Each arm of a cargo drone is gripped between two plates. This part is the outermost bolt through that joint, and it also hangs a load plate below the body.

- From below, it passes a 2 mm plate, the 5 mm arm and a 3 mm plate, all with holes of 3.2 mm or more, and screws into an M3 nut that stands 1.5 mm above the last plate.
- Power leads cross overhead, so nothing may stand more than 3 mm above that plate.
- The load plate's top lies 10 mm below the joint. An M3 screw from underneath reaches 3.5 mm into this part.
- The motor lifts 23 N at 173 mm outside this bolt; the arm's inner bolt is 23 mm further in. The load plate adds up to 10 N.
- It must be tightened from below with a common spanner.
- 4,000 a year.

The arm works as a lever about its inner bolt, so this one is pulled with 23 x 196 / 23 = about 200 N. On the 5 mm² stress area of an M3 thread that is 40 MPa, before tightening. 7075 aluminium carries both and stays light.

Bolt and spacer are one piece, turned from hexagon bar. The body is 10 mm long and 5.5 mm across flats, which fits an M3 nut's spanner and leaves at least 1.25 mm of wall round the lower thread.

The stud is 12.5 mm long: 11.5 mm to the top of the nut and 1 mm beyond, so it ends 2.5 mm above the plate, under the leads. Only its last 8 mm are threaded, so a plain 3 mm shank lies in the lower plate. The lower end is tapped 5 mm deep for the 3.5 mm of screw. The drill's point leaves 2.2 mm of solid metal under the stud.

The model, in CadQuery:

```python
"""Load pillar."""

import math
import cadquery as cq

PILLAR_L = 10
SPACER_EDGE = 0.3
PILLAR_AF, PILLAR_THREAD, PILLAR_DRILLED = 5.5, 5, 7  # the pillars are the arms' bolts, tightened by the spanner of an M3 nut
OUTER_STUD = 12.5


def drill_point(diameter):
    return diameter / 2 / math.tan(math.radians(59))


def tapped_m3(tapped, drilled):
    """Half the section of a blind hole."""
    return [(0, 0), (1.5, 0), (1.5, tapped), (1.25, tapped), (1.25, drilled), (0, drilled + drill_point(2.5))]


stud = OUTER_STUD

hole = (
    cq.Workplane("XZ")
    .polyline(tapped_m3(PILLAR_THREAD, PILLAR_DRILLED))
    .close()
    .revolve(360, (0, 0, 0), (0, 1, 0))
)

bolt = (
    cq.Workplane("XY")
    .polygon(6, PILLAR_AF / math.cos(math.radians(30)))
    .extrude(PILLAR_L)
    .faces(">Z")
    .workplane()
    .circle(1.5)
    .extrude(stud)
    .faces(">Z")
    .edges()
    .chamfer(SPACER_EDGE)
    .cut(hole)
)

result = bolt
```
